- Two of these carry both cell rows of a battery module, one under each end, and pass their load to two floor beams.
- Datum: x outward from the rows' mid-length, y from the module's centre plane, z from the tray that the member lies on.
- Row feet: 50 mm wide, at y = ±62, from x = 185 to 215. Each is held by two M6 bolts at x = 206, 13 mm either side of the foot's middle.
- Beams: y = ±95. An M6 screw comes up through each at x = 212 and needs its thread here.
- Clamping bands, 16 mm wide, run round the row ends 40 mm either side of each row's middle. They reach x = 203.8 and down to z = 1.7, with an 8.8 mm corner radius.
- Room: a connector body at x = 236; a circuit board above z = 31.5.
- Load: half of 29 kg at 25 g, or 3.6 kN, in any direction.
- Yearly need: 400,000.

The feet stand 33 mm inside the beams, so a shock bends the member: 1,780 N x 33 mm = 59 N·m between the feet. A flat strip of 27 x 2.5 mm would see about 2,100 MPa. Folding up a leg 28 mm high brings this to about 120 MPa in simple bending. Sideways shocks, when the rows lean, load it more: an estimated 160 MPa, still to be tested. That is why it is S355 and not soft sheet.

It is stamped from 2.5 mm strip in a progressive die, then zinc plated.

- **Stepped edge.** Pads 56 mm wide reach in to x = 185 under the feet. Elsewhere the edge stops at x = 201, which clears the bands' round corners by about 1.2 mm.
- **Drawn collars.** They add 2 mm to the sheet, so each M6 screw has 4.5 mm of thread for its 1.8 kN.
- **Length 216 mm.** It covers both beams and ends 5.5 mm past them.
- **Leg at x = 228.** It stays 8 mm from the connector and 3.5 mm below the board's edge.

CAD program (build123d, mm):

```python
"""Cross member. An angle under the feet of both rows, which lies over both beams and takes the tray screws in drawn collars; x counts from the rows' middle."""

from build123d import *

SIDES = (-1, 1)
CLEAR = {3: 3.4, 4: 4.5, 5: 5.5, 6: 6.6, 8: 9, 10: 11}  # clearance holes, ISO 273
WIDTH = 585
BEAM_Y = 95
TRAY_SCREWS = [(x, y * BEAM_Y) for x in (-192, 232) for y in SIDES]
CELL_T = 21
ROW_CELLS = 16
END_SHEET_T = 1
SPACER_T = 2
CELL_PITCH = CELL_T + SPACER_T
SPACER_XS = [(k - ROW_CELLS / 2) * CELL_PITCH for k in range(ROW_CELLS + 1)]
ROW_END = SPACER_XS[-1] + END_SHEET_T
ROW_X = 20
ROW_Y = 62
PLATE_BOLT_X = 21
PLATE_BOLT_Y = 13
MEMBER_T, MEMBER_R, MEMBER_L, MEMBER_H, MEMBER_COLLAR_H = 2.5, 4, 216, 28, 2  # the cross members, from beam to beam under the end plates' feet
MEMBER_START, MEMBER_END, MEMBER_PAD_W = 16, 43, 56  # from the row's end: clear of the bands, and the upright leg; the pads under the feet


def level(z):
    return Plane.XY.offset(z)


def rounds(d, *spots):
    with BuildSketch(mode=Mode.PRIVATE) as sketch:
        with Locations(*spots or [(0, 0)]):
            Circle(d / 2)
    return sketch.sketch


def outline(*corners):
    """A polygon through (x, y), or (x, y, radius) where the corner is round."""
    if sum(a[0] * b[1] - b[0] * a[1] for a, b in zip(corners, (*corners[1:], corners[0]))) < 0:
        corners = corners[::-1]
    with BuildSketch(mode=Mode.PRIVATE) as sketch:
        Polygon(*[corner[:2] for corner in corners], align=None)
        for x, y, radius in (corner for corner in corners if len(corner) == 3):
            fillet(sketch.vertices().sort_by_distance((x, y, 0))[0], radius)
    return sketch.sketch


def folded(t, r, *path):
    """The section of a sheet of thickness t, bent with inner radius r. The path is one face of it, with the metal on its left."""
    points = [Vector(*point) for point in path]
    ways = [(b - a).normalized() for a, b in zip(points, points[1:])]
    near, far = [], []
    for point, before, after in zip(points, [ways[0], *ways], [*ways, ways[-1]]):
        mitre = Vector(-before.Y - after.Y, before.X + after.X) * (t / (1 + before.dot(after)))
        turn = before.cross(after).Z
        radii = [(), ()] if abs(turn) < 1e-9 else [(r + t,), (r,)] if turn > 0 else [(r,), (r + t,)]
        near.append((point.X, point.Y, *radii[0]))
        far.append((point.X + mitre.X, point.Y + mitre.Y, *radii[1]))
    return outline(*near, *far[::-1])


def boss(plane, sketch, height, draft=0, tip=0, mode=Mode.ADD):
    """Extrudes the sketch from the plane, narrowing by the draft angle, with a radius round its tip."""
    with BuildPart(mode=Mode.PRIVATE) as feature:
        extrude(sketch, amount=height, taper=draft)
        if tip:
            fillet(feature.edges().group_by(Axis.Z, tol_digits=3)[-1], tip)
    add(plane.location * feature.part, mode=mode)


def across(plane, sketch, width, mode=Mode.ADD):
    """Extrudes the sketch evenly to both sides of the plane."""
    boss(plane.offset(-width / 2), sketch, width, mode=mode)


def pierce(plane, sketch):
    across(plane, sketch, 2 * WIDTH, Mode.SUBTRACT)


def trim(plane, sketch):
    across(plane, sketch, 2 * WIDTH, Mode.INTERSECT)


def round_corners(sheet, t, r):
    """Rounds the corners of a sheet's outline: the sharp edges that run through its thickness."""

    def sharp(edge):
        normals = [face.normal_at(edge @ 0.5) for face in sheet.faces() if edge in face.edges()]
        return normals[0].dot(normals[-1]) < 0.9

    fillet([edge for edge in sheet.edges() if abs(edge.length - t) < 0.001 and sharp(edge)], r)


PLATE_BOLTS = [(ROW_X + end * (ROW_END + PLATE_BOLT_X), row * ROW_Y + y * PLATE_BOLT_Y) for row in SIDES for end in SIDES for y in SIDES]
MEMBER_HOLES, MEMBER_COLLARS = ([(x - ROW_X, y) for x, y in spots if x > ROW_X] for spots in (PLATE_BOLTS, TRAY_SCREWS))

start, end = ROW_END + MEMBER_START, ROW_END + MEMBER_END
pad = [(start, -MEMBER_PAD_W / 2), (ROW_END, -MEMBER_PAD_W / 2), (ROW_END, MEMBER_PAD_W / 2), (start, MEMBER_PAD_W / 2)]
edge = [(start, -MEMBER_L / 2), *[(x, row * ROW_Y + y) for row in SIDES for x, y in pad], (start, MEMBER_L / 2)]
with BuildPart() as member:
    across(Plane.XZ, folded(MEMBER_T, MEMBER_R, (ROW_END, 0), (end, 0), (end, MEMBER_H)), MEMBER_L)
    trim(Plane.XY, outline(*edge, (end, MEMBER_L / 2), (end, -MEMBER_L / 2)))
    round_corners(member, MEMBER_T, 3)
    pierce(Plane.XY, rounds(CLEAR[6], *MEMBER_HOLES))
    boss(level(MEMBER_T), rounds(6 + MEMBER_T, *MEMBER_COLLARS), MEMBER_COLLAR_H)
    pierce(Plane.XY, rounds(6, *MEMBER_COLLARS))  # tapped M6

result = member.part
```
